The main slab of the sliding counterweight on a slewing mini crane. It should weigh at least 340 kg.

Datum: the slewing axis and the floor, x toward the counterweight's end. The slab straddles the crane's column, which is 372 mm wide over its guide sleeves. Two guide bars, 50.8 wide and 88.9 high, end at x = 290, at y = ±152.7 and z = 1,030, and carry the slab. A cylinder pushes between them with up to 19 kN and runs the slab back by 500 mm.

Two weights of 410 x 160 mm stand on top, centred at x = -75, y = ±285. Stop buttons below reach up to z = 918. The slab must stay within y = ±375, and should sweep as little room as possible behind the crane. Outdoors. 150 a year.

Weight in little room asks for solid steel. I flame cut the slab from S235 plate 152.4 mm thick, since strength hardly matters here, and have its edges ground by hand.

It is a U. The slot is 400 mm wide and clears the sleeves by 14 mm a side. The arms, 170 mm wide, carry the two upper weights. The slot's end at x = 290 is the face where guide bars and cylinder take hold, with 145 mm of steel behind it.

The area is about 0.318 m2, so the mass is 0.318 x 0.1524 x 7,850 = 380 kg.

The rear corners have a radius of 290 mm. Run out, the slab then sweeps a circle of 940 mm, where square corners would reach 1,005. It is 740 mm wide. With its underside at z = 955 it passes 37 mm over the buttons.

The part in build123d (millimetres):

```python
"""Ballast plate. x and y are measured from the slewing axis; z = 0 is the slab's underside, 955 above the floor."""

from build123d import *

BALLAST_X = (-440, 435)
BALLAST_Y = 370
BALLAST_GAP = 200
BALLAST_BACK = 290
BALLAST_T = 152.4


def outline(corners, plane=Plane.XY):
    """A polygon; a third number rounds that corner."""
    if sum(a[0] * b[1] - a[1] * b[0] for a, b in zip(corners, corners[1:] + corners[:1])) < 0:
        corners = corners[::-1]
    with BuildSketch(plane) as sketch:
        Polygon(*[c[:2] for c in corners], align=None)
        for corner in corners:
            if len(corner) > 2:
                fillet(sketch.vertices().sort_by_distance((*corner[:2], 0))[0], corner[2])
    return sketch.sketch


with BuildPart() as part:
    (x0, x1), y, gap = BALLAST_X, BALLAST_Y, BALLAST_GAP
    extrude(outline([(x0, -y, 60), (x1, -y, 290), (x1, y, 290), (x0, y, 60), (x0, gap, 20), (BALLAST_BACK, gap, 15), (BALLAST_BACK, -gap, 15), (x0, -gap, 20)]), BALLAST_T)

result = part.part
```
